Two links keep a palletizing robot's load level, and this part joins them at the elbow. Datum: elbow axis; x rearward, y up, z outward from the arm's mid-plane.
- It turns on a fixed 30 mm stub from z 196, with two taper bearings 30206 (62 × 17.25), a 2 mm circlip between them and a 62 × 7 seal. The stub's retaining screw ends at z 260.
- Link pins: 25 mm, at (−290, 160) and (315, 160), each clamping 37 mm outward from z 197. The links run inside that plane.
- Pull: 3 kN in front, 1.5 kN behind.
- Bump stop: 30 mm across, M8 stud, at (−62, 196), z 181, facing 198°; 10.6 kN in a crash. A post on the forearm strikes it: 22 mm across at its end, it circles the axis at 212 mm and reaches z 193.
- Bearing cover: 88 mm, four M4 on radius 37.5.
- Conduit bracket: M5 at (−247, 187) and (−220, 187), z 231.
- The lower arm's head rises to z 181 within 103 mm of the axis, and to z 196 at its rear edge, which comes under the plate when the robot reaches forward. Toward the shoulder the arm rises through the plate's plane to z 280, up to 98 mm to each side. From the elbow it points down, and swings 38° to the front and 90° to the rear.
- Dusty hall; 300 a year.

It rides on the elbow, where every kilogram loads the shoulder, so it is of aluminium A356, sand-cast in a two-part mould without cores.

The plate is 32 mm thick, with a 10 mm web in its middle, a rim of about 9 mm and 8 mm ribs. Two windows lighten the web. The hub runs from z 197 to 266, which covers the retaining screw by 6 mm. Its 62 mm bore has a groove 27 mm from the inner face for the circlip, against which both bearing cups are set.

The crash load shapes the inner side. The bump stop stands on a cast lug, a rib carries the lug's moment along the top bar, and the web is filled out under the rear window.

A 5.5 mm tooling hole beside each boss lets the casting be screwed down, so that all three bores are made in one set-up and their distances hold.

CAD program (CadQuery, mm):

```python
"""Triangle."""

import math
import cadquery as cq

REAR_SIDE, FRONT_SIDE = (315, 160), (-290, 160)  # short sides of the two parallelograms
DRAFT, POCKET_DRAFT = 1.5, 2.5  # degrees
STOCK = 3  # on every cast face that is machined
LEAD = 1  # lead-in of seats
PITCH = {3: 0.5, 4: 0.7, 5: 0.8, 6: 1, 8: 1.25, 10: 1.5, 12: 1.75, 16: 2}
TAP_DRILL = {3: 2.5, 4: 3.3, 5: 4.2, 6: 5, 8: 6.8, 10: 8.5, 12: 10.2, 16: 14}
DRILL_POINT = 140
LEVEL_BUMP_D, LEVEL_BUMP_STUD = 30, 8  # 10.6 kN, 235 J in 22 mm


def polar(r, degrees, about=(0, 0)):
    return about[0] + r * math.cos(math.radians(degrees)), about[1] + r * math.sin(math.radians(degrees))


def ring_of(r, count, first=0, about=(0, 0)):
    return [polar(r, first + 360 * k / count, about) for k in range(count)]


ROD_BORE = 25
HUB_BEARING_OD, HUB_BEARING_WIDTH = 62, 17.25
CLIP, CLIP_GROOVE, CLIP_RISE, HUB_SPACER = 2, 2.15, 3, 11  # DIN 472 circlips
HUB_SEAT = HUB_BEARING_OD - 0.04


def turned_by(points, degrees, about=(0, 0)):
    return [polar(math.hypot(x, y), math.degrees(math.atan2(y, x)) + degrees, about) for x, y in points]


def top(z):
    return cq.Plane((0, 0, z), (1, 0, 0), (0, 0, 1))


def under(z):
    return cq.Plane((0, 0, z), (1, 0, 0), (0, 0, -1))


def flipped(points):
    """The same places, on a face that looks the other way."""
    return [(x, -y) for x, y in points]


def outline(*corners):
    """A flat closed wire through corners (x, y) or (x, y, radius)."""
    points = [cq.Vector(c[0], c[1]) for c in corners]
    face = cq.Face.makeFromWires(cq.Wire.makePolygon(points, close=True))
    for point, corner in zip(points, corners):
        if any(corner[2:]):
            vertex = min(face.Vertices(), key=lambda v: (v.Center() - point).Length)
            face = face.fillet2D(corner[2], [vertex])
    return face.outerWire()


def disc(r, at=(0, 0)):
    return cq.Wire.makeCircle(r, cq.Vector(*at), cq.Vector(0, 0, 1))


def panel(x0, x1, y0, y1, r):
    return outline((x0, y0, r), (x1, y0, r), (x1, y1, r), (x0, y1, r))


def tapered(wire, start, end, draft, edge=0):
    """The outline drawn from z = start to end, narrowing by the draft, with a round edge at the end."""
    face = cq.Face.makeFromWires(wire)
    side = cq.Workplane(obj=cq.Solid.extrudeLinear(face, face.normalAt() * abs(end - start), draft))
    if side.val().Center().z < 0:
        side = side.mirror("XY")
    if edge:
        side = side.faces(">Z").edges().fillet(edge)
    if end < start:
        side = side.mirror("XY")
    return side.translate((0, 0, start))


def slab(wire, low, high, parting, edge=0, draft=DRAFT):
    """A cast form from z = low to high: the wire is its widest outline, at the parting; its free ends have round edges."""
    return tapered(wire, parting, low, draft, edge).union(tapered(wire, parting, high, draft, edge))


def pocket(wire, floor, mouth, corner=4):
    """The room of a cast pocket, with draft and a round root."""
    return tapered(wire, mouth, floor, POCKET_DRAFT, corner)


def opening(wire, low, high, parting):
    """The room of a cast window, narrowest at the parting."""
    return tapered(wire, low, parting, POCKET_DRAFT).union(tapered(wire, high, parting, POCKET_DRAFT))


def lathed(*corners):
    """The solid of a half section (r, z) or (r, z, radius) about Z."""
    section = cq.Workplane("XY").add(outline(*corners)).toPending()
    return section.revolve(360, (0, 0, 0), (0, 1, 0)).rotate((0, 0, 0), (1, 0, 0), 90)


def placed(plane, points, tool):
    """The tool at each point of the plane."""
    return cq.Workplane(plane).pushPoints(points).eachpoint(lambda loc: tool.val().moved(loc), True)


def faced(plane, points, d, height=STOCK + 3):
    return cq.Workplane(plane).pushPoints(points).circle(d / 2).extrude(height)


def seat(plane, points, d, depth, lead=LEAD):
    """A bored seat with a flat floor and a lead-in."""
    return placed(plane, points, lathed((0, 0), (d / 2 + lead, 0), (d / 2, -lead), (d / 2, -depth), (0, -depth)))


def point_of(d):
    return d / 2 / math.tan(math.radians(DRILL_POINT / 2))


def drilled(plane, points, d, depth):
    return placed(plane, points, lathed((0, 0), (d / 2, 0), (d / 2, -depth), (0, -depth - point_of(d))))


def thread_depth(size):
    return 2 * size


def drill_depth(size, depth):
    return depth + 3 * PITCH[size]


def tapped(plane, points, size, depth=None):
    depth = depth or thread_depth(size)
    core, deep = TAP_DRILL[size], drill_depth(size, depth)
    return placed(plane, points, lathed((0, 0), (size / 2, 0), (size / 2, -depth), (core / 2, -depth), (core / 2, -deep), (0, -deep - point_of(core))))


def lug_face(at, out, turn):
    """The face of a lug on which a bump stop stands; it looks that way in the side plane."""
    return cq.Plane((*at, out), (*polar(1, turn + 90), 0), (*polar(1, turn), 0))


LUG_LANE = (20, 2)  # milled free before a lug's face: so wide, and so far past the bump stop on each side


def lug_faced(plane, d):
    """From the lug's free end to just past the bump stop."""
    wide, past = LUG_LANE
    lane = (
        cq.Workplane("XZ", origin=(0, d / 2 + 1, 0))
        .center(0, wide / 2)
        .slot2D(d + 2 * past + wide, wide)
        .extrude(1.5 * d)
    )
    return placed(plane, [(0, 0)], lane)


EYE_R = 34
EYE_IN = 106
EYE_OUT = 143
HUB_IN = 197
COVER_SCREWS = ring_of(37.5, 4, 45)
TRIANGLE_PARTING, TRIANGLE_IN, TRIANGLE_OUT, TRIANGLE_WEB = 215, 199, 231, 10
PIN_BOSS_OUT = HUB_IN + EYE_OUT - EYE_IN
HUB_R, HUB_OUT, HUB_CORE = 44, 266, 56
TRIANGLE_RIBS = (-152, -3, 143)
HUB_CLIP = HUB_IN - 1 + HUB_SPACER + HUB_BEARING_WIDTH  # the circlip between the two cups
TRIANGLE_SCREWS = [(-247, 187), (-220, 187)]
TRIANGLE_TOOLING, WEB_HOLE = [(-233, 153), (-54, 71), (258, 160)], 5.5  # a tooling hole in the web beside each boss
LEVEL_BUMP_AT, LEVEL_BUMP_OUT, LEVEL_BUMP_TURN = (-62, 196), 181, 198  # on a lug of the inner face
LEVEL_FACE = lug_face(LEVEL_BUMP_AT, LEVEL_BUMP_OUT, LEVEL_BUMP_TURN)
LEVEL_LUG, LEVEL_LUG_END = turned_by([(STOCK, -13), (STOCK, 18)], LEVEL_BUMP_TURN, LEVEL_BUMP_AT) + [(-22, 180), (-22, 210)], 165
LEVEL_RIB, LEVEL_RIB_END = [(-30, 197), (150, 192), (150, 204), (-30, 209)], 186  # it carries the lug's moment along the top bar
LEVEL_BOOM = [(8, 25), (39, 25), (52, 75), (72, 103), (110, 118), (150, 121), (150, 138), (68, 133), (32, 97), (8, 97)]  # the web is solid on the inner side under the rear window


def sharp_corners(face):
    """The corners at which the two edges do not run on smoothly."""
    ends = [(e.positionAt(t), e.tangentAt(t)) for e in face.Edges() for t in (0, 1)]
    corners = []
    for vertex in face.Vertices():
        a, b = [tangent for at, tangent in ends if (at - vertex.Center()).Length < 0.001]
        if a.cross(b).Length > math.sin(math.radians(1)):
            corners.append(vertex)
    return corners


def rounded(face, r):
    """The outline of a face at z = 0, with its sharp corners round."""
    corners = sharp_corners(face)
    return (
        cq.Workplane(obj=cq.Solid.extrudeLinear(face, cq.Vector(0, 0, -10)))
        .edges("|Z")
        .filter(lambda e: any(e.distance(corner) < 0.001 for corner in corners))
        .fillet(r)
        .faces(">Z")
        .val()
        .outerWire()
    )


def triangle_casting():
    rim = outline((-300, 191, 10), (-300, 130, 10), (-135, 122, 200), (-25, -5, 10), (36, -5, 10), (62, 110, 75), (322, 129, 10), (322, 192, 10), (0, 222, 2000))
    bays = (
        cq.Sketch()
        .face(rim.offset2D(-9)[0])
        .push([FRONT_SIDE, REAR_SIDE])
        .circle(EYE_R + 6, mode="s")
        .reset()
        .circle(HUB_R + 4, mode="s")
        .push([(x, 120) for x in TRIANGLE_RIBS])
        .rect(8, 300, mode="s")
        .reset()
        .face(panel(-275, -208, 177, 230, 8), mode="s")  # pad of the conduit bracket
        .clean()
    )
    plate = slab(rim, TRIANGLE_IN, TRIANGLE_OUT, TRIANGLE_PARTING, 2.5)
    for bay in bays:
        bay = rounded(bay, 5)
        plate = plate.cut(pocket(bay, TRIANGLE_PARTING + TRIANGLE_WEB / 2, TRIANGLE_OUT + 1, 3))
        plate = plate.cut(pocket(bay, TRIANGLE_PARTING - TRIANGLE_WEB / 2, TRIANGLE_IN - 1, 3))
    for window in (
        outline((-132, 174, 8), (-132, 130, 8), (-75, 108, 100), (-25, 62, 8), (-25, 175, 8)),
        outline((17, 175, 8), (17, 112, 6), (31, 101, 6), (66, 137, 60), (121, 143, 8), (121, 175, 8)),
    ):
        plate = plate.cut(opening(window, TRIANGLE_PARTING - 6, TRIANGLE_PARTING + 6, TRIANGLE_PARTING))
    for corners, end in ((LEVEL_LUG, LEVEL_LUG_END), (LEVEL_RIB, LEVEL_RIB_END), (LEVEL_BOOM, TRIANGLE_IN + 1)):
        plate = plate.union(tapered(outline(*[(*p, 4) for p in corners]), TRIANGLE_PARTING, end, DRAFT, 2))
    blend = lathed((0, TRIANGLE_PARTING), (HUB_R + 26, TRIANGLE_PARTING), (HUB_R + 22, TRIANGLE_OUT - 1), (HUB_R + 4, TRIANGLE_OUT + 3, 16), (HUB_R - 1, TRIANGLE_OUT + 24), (0, TRIANGLE_OUT + 24))
    plate = plate.union(tapered(rim.offset2D(-3)[0], TRIANGLE_PARTING, HUB_OUT, DRAFT).intersect(blend))  # the arms blend into the hub
    for at in (FRONT_SIDE, REAR_SIDE):
        plate = plate.union(slab(disc(EYE_R, at), HUB_IN - STOCK, PIN_BOSS_OUT + STOCK, TRIANGLE_PARTING))
    plate = plate.union(slab(disc(HUB_R + 1), HUB_IN - STOCK, HUB_OUT + STOCK, TRIANGLE_PARTING))
    return plate.cut(opening(disc(HUB_CORE / 2), HUB_IN - STOCK, HUB_OUT + STOCK, TRIANGLE_PARTING))


def pin_eye(body, inner, outer, at):
    """Both faces of a boss, and the bored hole of a rod's pin."""
    return (
        body.cut(faced(outer, [at], 80))
        .cut(faced(inner, flipped([at]), 80))
        .cut(seat(outer, [at], ROD_BORE, EYE_OUT - EYE_IN + 1))
        .cut(seat(inner, flipped([at]), ROD_BORE, 2 * LEAD))
    )


plate = triangle_casting()
for at in (FRONT_SIDE, REAR_SIDE):
    plate = pin_eye(plate, under(HUB_IN), top(PIN_BOSS_OUT), at)
for plane in (top(HUB_OUT), under(HUB_IN)):
    plate = plate.cut(faced(plane, [(0, 0)], 100))
    plate = plate.cut(seat(plane, [(0, 0)], HUB_SEAT, (HUB_OUT - HUB_IN) / 2 + 1))
plate = (
    plate.cut(faced(top(HUB_CLIP - (CLIP_GROOVE - CLIP) / 2), [(0, 0)], HUB_BEARING_OD + CLIP_RISE, CLIP_GROOVE))
    .cut(tapped(top(HUB_OUT), COVER_SCREWS, 4))
    .cut(tapped(top(TRIANGLE_OUT), TRIANGLE_SCREWS, 5, 12))
    .cut(lug_faced(LEVEL_FACE, LEVEL_BUMP_D))
    .cut(tapped(LEVEL_FACE, [(0, 0)], LEVEL_BUMP_STUD))
    .cut(drilled(top(TRIANGLE_PARTING + TRIANGLE_WEB / 2), TRIANGLE_TOOLING, WEB_HOLE, TRIANGLE_WEB))
)

result = plate
```
